This part ties a slide's two ball blocks, its load-carrying body and both belt ends together. x and y are from the slide's middle, heights from the axis's base.

- Blocks at x ±60: 48 wide, tops at 71.5, M6 on 35 by 35, grease port at x ±24.
- Slot in the profile: 56 wide, heights 72 to 76; the profile's top is 95 wide.
- Body: joint at 84.5, recess 87.4 wide below it and 70 above. M4 at y ±38.7, 32 apart; 4 mm pins at x ±80. Grease arrives at x ±24, y -38.7.
- Belt clamps, 40 wide, with side ribs 46 wide and 2.92 thick at height 76.5. Each is drawn in 5 mm by an M8 x 50 at height 81. Pull 2,600 N at 71.3.
- A steel strip passes at 90. Its plastic guides have 4.1 mm pegs at x ±82, y ±28, and stand at 81 beyond x 103.
- 2,000 a year.

Seen from the end, the carrier is a T: a 54 mm neck through the slot, 1 mm clear on each side, and wings 86.6 wide under the body. I extrude that section in 6063-T6 and mill the seats and ends. Shoulders 3 mm deep locate the blocks sideways.

The belt pulls 9.7 mm below its screw, which tips each clamp with 25 Nm. So each end is a fork 41.6 wide, with grooves 3 mm high that hold the clamp's ribs level. The M8 hole is plain for its first 13 mm and threaded for the next 27. This leaves the screw a long free shank that bends easily if the clamp tips within its play.

The top at 89 stays 1 mm under the strip, and the block screws' heads are sunk into it. The ends step down to 88 and 81 for the strip's guides. Grease runs down into a wing, across to the middle and down to each block; the cross drilling is plugged from the flank.

The model, in CadQuery:

```python
"""Block carrier."""

import math
import cadquery as cq

PITCH = {4: 0.7, 5: 0.8, 6: 1, 8: 1.25}
CORE = {4: 3.3, 5: 4.2, 6: 5, 8: 6.8}
CLEAR = {4: 4.5, 6: 6.6, 8: 9}
DRILL_POINT = 140
LEAD = 0.5  # lead-in chamfer of holes, bores and spigots
PROFILE_H = 76
RAIL_Z = 31.5
SHOULDER_H, SHOULDER_PLAY = 3, 0.2  # rail and blocks lie between shoulders, pushed against one
GUIDE_H = 40
BLOCK_W = 48
BLOCK_HOLE_PITCH = 35
BLOCK_X = 60
TUNNEL_W = 70
SKIRT_W, JOINT_Z = 87.4, 84.5  # recess for the carrier
NIPPLE_X = 24
PLUG_Z = 81.5
GREASE_D = 2.5
PLUG_THREAD = 5.5
ORING_SEAT_D = 5.3
ORING_SEAT_DEPTH = 0.8
CARRIER_L = 256
NECK_W, WING_Z, CARRIER_Z, FORK_Z = 54, 77, 89, 81
CARRIER_PLAY = 0.4  # a side, in the slide body
JOINT_Y = 38.7
JOINT_PITCH = 32
JOINT_SCREWS = 7
JOINT_SINK_D = 7.5
JOINT_SINK = 4.2
SPRING_PIN_D = 4
PIN_X = 80
BLOCK_SINK_D = 11
BLOCK_GRIP = 9
FORK_X, FORK_W, FORK_R, FORK_LEAD = 89, 41.6, 3.2, 1  # root, width, corners and mouth of the fork that guides a belt clamp
WAY_W, WAY_Z, WAY_CUTTER_D, WAY_ROOT = 47, (75, 78), 16, 5  # grooves in the fork for the clamp's ribs
TENSION_Z = 81
TENSION_FREE, TENSION_THREAD = 13, 27  # the thread begins deep in the carrier, so that the screw bends little when the clamp tips
STRIP_LIFT = 14
CREST_X = 103
GUIDE_WALL = 2
DEFLECTOR_X = (72, 139)
PEG_D = 4
PEG_L = 6
PEG_X = 82
PEG_Y = 28
BLOCK_Z = RAIL_Z + GUIDE_H
DEFLECTOR_Z = PROFILE_H + STRIP_LIFT - GUIDE_WALL
SIDES = (1, -1)
BLOCK_HOLES = [(i * BLOCK_HOLE_PITCH / 2, j * BLOCK_HOLE_PITCH / 2) for i in SIDES for j in SIDES]
BLOCK_SCREWS = [(end * BLOCK_X + x, y) for end in SIDES for x, y in BLOCK_HOLES]
JOINT_HOLES = [((k - JOINT_SCREWS // 2) * JOINT_PITCH, side * JOINT_Y) for side in SIDES for k in range(JOINT_SCREWS)]
PIN_HOLES = [(end * PIN_X, side * JOINT_Y) for side in SIDES for end in SIDES]


def facing(at, way):
    """The place of a hole or screw whose mouth or head looks that way."""
    return cq.Plane(origin=at, normal=way).location


def placed(room, places):
    """Copies of a hole's room at its places."""
    return cq.Workplane("XY").newObject([room.val().moved(place) for place in places])


def turned(outline):
    """A body of revolution about z from (radius, z) corners."""
    return cq.Workplane("XZ").polyline(outline).close().revolve(360, (0, 0, 0), (0, 1, 0))


def point_length(d):
    return d / 2 / math.tan(math.radians(DRILL_POINT / 2))


def drilled(d, depth, lead=0):
    """The room of a blind hole, down from z = 0."""
    mouth = [(d / 2 + lead, 0), (d / 2, -lead)] if lead else [(d / 2, 0)]
    return turned([(0, 0), *mouth, (d / 2, -depth), (0, -depth - point_length(d))])


def tapped(m, thread, spare=3):
    """The room of a blind tapped hole with its countersink, drilled spare pitches deeper."""
    r, depth = CORE[m] / 2, thread + spare * PITCH[m]
    return turned([(0, 0), (m / 2 + 0.2, 0), (m / 2, -0.2), (m / 2, -thread), (r, -thread), (r, -depth), (0, -depth - point_length(2 * r))])


def both_halves(half):
    """The corners of an outline that is symmetric about its first coordinate's zero."""
    return half + [(-u, v) for u, v in reversed(half)]


end_x, fork, wing = CARRIER_L / 2, FORK_W / 2, SKIRT_W / 2 - CARRIER_PLAY
spigot = TUNNEL_W / 2 - CARRIER_PLAY
seat, lip = (BLOCK_W + SHOULDER_PLAY) / 2, BLOCK_Z - SHOULDER_H

carrier = (
    cq.Workplane("YZ")
    .workplane(offset=-end_x)
    .polyline(both_halves([
        (seat, BLOCK_Z), (seat, lip), (NECK_W / 2, lip), (NECK_W / 2, WING_Z), (wing, WING_Z), (wing, JOINT_Z),
        (spigot, JOINT_Z), (spigot, CARRIER_Z - 1), (spigot - 1, CARRIER_Z)]))
    .close()
    .extrude(CARRIER_L)
    .edges("|X")
    .filter(lambda e: abs(e.Center().z - WING_Z) < 0.01)
    .fillet(0.6)
)

# each end steps down twice, for the bridge and the ribs of a deflector
for x, z in (DEFLECTOR_X[0] - LEAD, DEFLECTOR_Z), (CREST_X, FORK_Z):
    carrier = carrier.cut(
        cq.Workplane("XY", origin=(0, 0, z))
        .pushPoints([(end * (x + end_x / 2), 0) for end in SIDES])
        .box(end_x, SKIRT_W, CARRIER_Z - z, centered=(True, True, False))
    )

# a fork at each end guides the belt clamp; its grooves keep the clamp from tipping on its screw
fork_room = (
    cq.Workplane("XY", origin=(0, 0, BLOCK_Z))
    .polyline([(FORK_X, -fork), (end_x - FORK_LEAD, -fork), (end_x, -fork - FORK_LEAD), (end_x, fork + FORK_LEAD), (end_x - FORK_LEAD, fork), (FORK_X, fork)])
    .close()
    .extrude(CARRIER_Z - BLOCK_Z)
    .edges("|Z and <X")
    .fillet(FORK_R)
)
ways = (
    cq.Workplane("XY", origin=(0, 0, WAY_Z[0]))
    .rarray(2 * (FORK_X + WAY_ROOT + end_x / 2), WAY_W - WAY_CUTTER_D, 2, 2)
    .slot2D(end_x + WAY_CUTTER_D, WAY_CUTTER_D)
    .extrude(WAY_Z[1] - WAY_Z[0])
)
carrier = carrier.cut(fork_room).cut(fork_room.mirror("YZ")).cut(ways)

carrier = (
    carrier.copyWorkplane(cq.Workplane("XY", origin=(0, 0, JOINT_Z)))
    .pushPoints(PIN_HOLES)
    .hole(SPRING_PIN_D, JOINT_Z - WING_Z)
)

tension = [facing((end * FORK_X, 0, TENSION_Z), (end, 0, 0)) for end in SIDES]
carrier = (
    carrier.cut(placed(drilled(CLEAR[8], TENSION_FREE, LEAD), tension))
    .cut(placed(tapped(8, TENSION_FREE + TENSION_THREAD), tension))
)

carrier = (
    carrier.copyWorkplane(cq.Workplane("XY", origin=(0, 0, CARRIER_Z)))
    .pushPoints(BLOCK_SCREWS)
    .cboreHole(CLEAR[6], BLOCK_SINK_D, CARRIER_Z - BLOCK_Z - BLOCK_GRIP)
)
carrier = (
    carrier.copyWorkplane(cq.Workplane(cq.Plane((0, 0, WING_Z), (1, 0, 0), (0, 0, -1))))
    .pushPoints(JOINT_HOLES)
    .cboreHole(CLEAR[4], JOINT_SINK_D, JOINT_SINK)
)

pegs = [facing((end * PEG_X, side * PEG_Y, DEFLECTOR_Z), (0, 0, 1)) for end in SIDES for side in SIDES]
carrier = carrier.cut(placed(drilled(PEG_D, PEG_L + 1, 0.3), pegs))

# grease: down into the wing, across to the middle, down to the block
nipples = [facing((end * NIPPLE_X, -JOINT_Y, JOINT_Z), (0, 0, 1)) for end in SIDES]
plugs = [facing((end * NIPPLE_X, -wing, PLUG_Z), (0, -1, 0)) for end in SIDES]
outlets = [facing((end * NIPPLE_X, 0, BLOCK_Z), (0, 0, -1)) for end in SIDES]
carrier = (
    carrier.cut(placed(drilled(GREASE_D, JOINT_Z - PLUG_Z), nipples))
    .cut(placed(drilled(CORE[4], wing + 0.5), plugs))
    .cut(placed(tapped(4, PLUG_THREAD), plugs))
    .cut(placed(drilled(GREASE_D, PLUG_Z - BLOCK_Z), outlets))
)
carrier = (
    carrier.copyWorkplane(cq.Workplane(cq.Plane((0, 0, BLOCK_Z), (1, 0, 0), (0, 0, -1))))
    .pushPoints([(end * NIPPLE_X, 0) for end in SIDES])
    .hole(ORING_SEAT_D, ORING_SEAT_DEPTH)
)

result = carrier
```
